In a rack power strip, one conductor feeds the same pole of eight outlets. Six are used per strip: three poles in each of two banks, 60,000 a year.

- Current: 10 A continuous, all of which may pass through from end to end.
- Eight spring contacts are welded to one face. From the middle they sit at ±29.8, ±54.0, ±113.6 and ±137.8 mm, all shifted 2 mm one way on line and neutral, and the other way on earth. Each is 13.4 mm long over its two weld lugs, which are 3.6 mm wide.
- Wires join at both ends with standard push-on terminals for 4.8 x 0.8 mm tabs. Their sleeves reach 8.5 mm over the tab end.
- The neighbouring rails run 7 mm to each side. Insulating barriers leave 5.8 mm between them at the outlets, and 3 mm of air is wanted between the rails elsewhere.

The terminals fix the thickness at 0.8 mm, so the whole rail is 0.8 mm copper strip, pierced and blanked in one stroke and tin plated once its contacts are welded on.

With rails 7 mm apart and 3 mm of air between them, the width can be 4 mm. That gives 10 / 3.2 = 3.1 A/mm² and still carries the 3.6 mm lugs.

The outermost contact ends 137.8 + 2 + 6.7 = 146.5 mm from the middle. A length of 320 mm puts the terminal's sleeve at 151.5 mm, 5 mm clear of it.

Each end widens to a 4.8 mm tab, 7 mm long, with chamfered corners to lead the terminal on and a 1.4 mm hole for its dimple. Beside that hole the density is 3.7 A/mm², over a very short length. The tabs come within 2.2 mm of each other, which the sleeves cover. Both ends are alike, so one blank serves all six places.

The part in CadQuery (millimetres):

```python
"""Rail."""

import cadquery as cq

RAIL_L, RAIL_W, RAIL_T = 320, 4, 0.8
TAB_W, TAB_L, TAB_TIP, TAB_HOLE, TAB_HOLE_IN = 4.8, 7, 0.9, 1.4, 3.4  # IEC 61210 tab 4.8 x 0.8

rail = (
    cq.Workplane("XY")
    .rect(RAIL_W, RAIL_L)
    .extrude(RAIL_T)
    .union(
        cq.Workplane("XY")
        .rarray(1, RAIL_L - TAB_L, 1, 2)
        .rect(TAB_W, TAB_L)
        .extrude(RAIL_T)
    )
    .edges("|Z and (>Y or <Y)")
    .chamfer(TAB_TIP)
    .faces(">Z")
    .workplane(origin=(0, 0, RAIL_T))
    .rarray(1, RAIL_L - 2 * TAB_HOLE_IN, 1, 2)
    .hole(TAB_HOLE)
)

result = rail
```
